Inside a vane actuator's round chamber (bore 72 mm, floors at z = ±23 that meet the bore in a 1.5 mm radius, hub 30 mm across), a fixed wall on the +x side must part the air into two rooms and hold the stops. Each floor has a 10 mm socket, 2 mm deep, at x = 25; M5 bolts come in from +x, with their tips at x = 26, at y = −7.5, z = 10.5 and at y = 7.5, z = −10.5, while 3.5 mm air holes open at the two opposite positions and must stay free. A stop block bears on each side along planes at ±45° to x that meet at about x = 10.4, bringing up to 78 N m about the axis, and a rubber packing, 2 mm wide and 2.7 mm deep, has to run right round the wall against hub, floors and bore; 10,000 are needed a year.

The wall is a 90° wedge, so the stop blocks bear flat on its end flanges and wings. At this volume it is die-cast in A380 as a 6.6 mm spine with a flange at each end, rather than a solid lump.

A wing on each side gives metal for one M5 thread. The wings are staggered, so each leaves the air hole on its side open. The threads run to x = 24.7, beyond the bolt tips.

Spigots of 9.88 x 1.7 mm enter the sockets. Each takes 78 N m / 25 mm / 2 = 1.6 kN, or 20 MPa in shear. Their short contact height is the point to test.

The packing's groove is 3 mm wide, and its floor lies 2.3 mm back from hub, floors and bore. Along hub and bore it is cast, with 3° draft. Over the ends it is milled, and bends round each spigot. The nose clears the hub by 0.2 mm, and each end clears its floor by 0.05 mm.

The part in build123d (millimetres):

```python
"""Divider."""

import functools
import math
from build123d import *

boss_z = 40
corner_r = 1.5
edge_r = 0.6
core_draft = 3
port_y = 7.5
port_z = 10.5
bore_d = 72
chamber_l = 46
dowel_x = 25
dowel_d = 10
dowel_h = 1.7
dowel_play = 0.12
lock_thread = 5
lock_pitch = 0.8
lead = 0.3
drill_point = 140
hub_d = 30
packing_w, track_w, track_depth = 2, 3, 2.3  # the packing and its groove
nose_r, wedge_apex, divider_gap = 15.2, 10.5, 0.05  # the flanks lie at 45 degrees
spine_w, flange_w, flange_t = 6.6, 21, 4.6
wing_from, wing_to, wing_x = -14.5, 3, 21.4  # the +Y wing; the other is its turned-over twin
coring_y, coring_z, coring_w, coring_h, coring_x = 7.5, -3, 7.4, 5, 25  # pocket in each wing
divider_part_x, divider_draft, divider_chamfer = 30.2, 2, 1.2
lock_tapped_x, lock_drilled_x, lock_mouth = 24.7, 23.4, 7.6
floor_z = chamber_l / 2
divider_z = floor_z - divider_gap
detour_r = (dowel_d + track_w) / 2  # the packing passes round each spigot


def tan(degrees):
    return math.tan(math.radians(degrees))


def inward(x, y, z):
    """A plane square to the ports, with its normal toward the shaft."""
    return Plane((x, y, z), x_dir=(0, 1, 0), z_dir=(-1, 0, 0))


def turned(profile):
    """A solid of revolution about Z, from its (radius, height) corners."""
    with BuildPart() as solid:
        with BuildSketch(Plane.XZ):
            Polygon(*profile, align=None)
        revolve(axis=Axis.Z)
    return solid.part


def drafted(outline, plane, height, angle, both=False, rim_r=0):
    """An outline raised from a plane, its walls leaning in by the angle and its rim rounded."""
    with BuildPart() as solid:
        with BuildSketch():
            add(outline)
        extrude(amount=height)
        draft([f for f in solid.faces() if abs(f.normal_at().Z) < 0.5], Plane.XY, angle)
        if rim_r:
            fillet(solid.edges().group_by(Axis.Z)[-1], rim_r)
        if both:
            mirror(about=Plane.XY)
    return plane * solid.part


def tapped_hole(d, depth, core, core_depth, mouth):
    """A blind hole along +Z: countersink, thread, core and drill point."""
    return turned([(0, 0), (mouth / 2, 0), (d / 2, (mouth - d) / 2), (d / 2, depth), (core / 2, depth), (core / 2, core_depth),
                   (0, core_depth + core / 2 / tan(drill_point / 2))])


def track(width):
    """The packing's way over an end of the divider: out from the hub, round the spigot, and on to the bore."""
    with BuildSketch() as way:
        with Locations((dowel_x, 0)):
            Circle(detour_r + width / 2)
            Circle(detour_r - width / 2, mode=Mode.SUBTRACT)
            Rectangle(bore_d, bore_d, align=(Align.CENTER, Align.MAX), mode=Mode.SUBTRACT)
            with PolarLocations(2 * detour_r, 2):
                SlotCenterToCenter(2 * detour_r, width)
    return way.sketch


def cast_groove():
    """The section of the packing's groove along the hub and the bore, with draft and round corners."""
    half, flare = track_w / 2, track_depth * tan(core_draft)
    with BuildSketch() as groove:
        Polygon((-track_depth, flare - half), (0, -half), (track_depth, flare - half), (track_depth, half - flare), (0, half), (-track_depth, half - flare), align=None)
        fillet([v for v in groove.vertices() if v.X], (track_w - packing_w) / 2)
    return groove.sketch


@functools.cache
def divider_casting(top):
    """Spine, end flanges and two wings, drafted both ways from the wings' tips and cut to the wedge; its ends lie at +-top."""
    with BuildPart() as casting:
        for wings, reach in ((False, wedge_apex), (True, wing_x)):
            with BuildSketch(mode=Mode.PRIVATE) as ribs:
                Rectangle(spine_w, 2 * boss_z)
                with PolarLocations(0, 2):
                    with Locations((0, divider_z - flange_t)):
                        Rectangle(flange_w, boss_z - divider_z + flange_t, align=(Align.CENTER, Align.MIN))
                    if wings:
                        with Locations((0, wing_from)):
                            Rectangle(bore_d / 2, wing_to - wing_from, align=(Align.MIN, Align.MIN))
                fillet([v for v in ribs.vertices() if abs(v.X) < flange_w and abs(v.Y) < divider_z], corner_r)
            add(drafted(ribs.sketch, Plane.YZ.offset(divider_part_x), divider_part_x - reach, divider_draft, both=True))
        with BuildSketch():
            Polygon((wedge_apex, 0), (wedge_apex + bore_d, -bore_d), (wedge_apex + bore_d, bore_d), align=None)
            Circle(bore_d / 2, mode=Mode.INTERSECT)
            Circle(nose_r, mode=Mode.SUBTRACT)
            with Locations((hub_d / 2, 0), (bore_d / 2, 0)):
                add(cast_groove(), mode=Mode.SUBTRACT)
        extrude(amount=top, both=True, mode=Mode.INTERSECT)
        with BuildSketch(mode=Mode.PRIVATE) as pocket:
            RectangleRounded(coring_w, coring_h, corner_r)
        for way in (1, -1):
            add(drafted(pocket.sketch, inward(bore_d / 2, way * coring_y, way * coring_z), bore_d / 2 - coring_x, core_draft, rim_r=edge_r), mode=Mode.SUBTRACT)
    return casting.part


with BuildPart() as divider:
    add(divider_casting(divider_z))
    r, c = bore_d / 2, divider_chamfer
    for way in (1, -1):
        add(turned([(r + c, way * (divider_z - 2 * c)), (r + c, way * (divider_z + c)), (r - 2 * c, way * (divider_z + c))]), mode=Mode.SUBTRACT)
        with BuildSketch(Plane.XY.offset(way * (floor_z - track_depth))):
            add(track(track_w))
        extrude(amount=way * track_depth, mode=Mode.SUBTRACT)
        spigot, end = (dowel_d - dowel_play) / 2, divider_z + dowel_h
        with Locations((dowel_x, 0, 0)):
            add(turned([(x, way * z) for x, z in [(0, divider_z), (spigot, divider_z), (spigot, end - lead), (spigot - lead, end), (0, end)]]))
        with Locations(inward(r, -way * port_y, way * port_z)):
            add(tapped_hole(lock_thread, r - lock_tapped_x, lock_thread - lock_pitch, r - lock_drilled_x, lock_mouth), mode=Mode.SUBTRACT)

result = divider.part
```
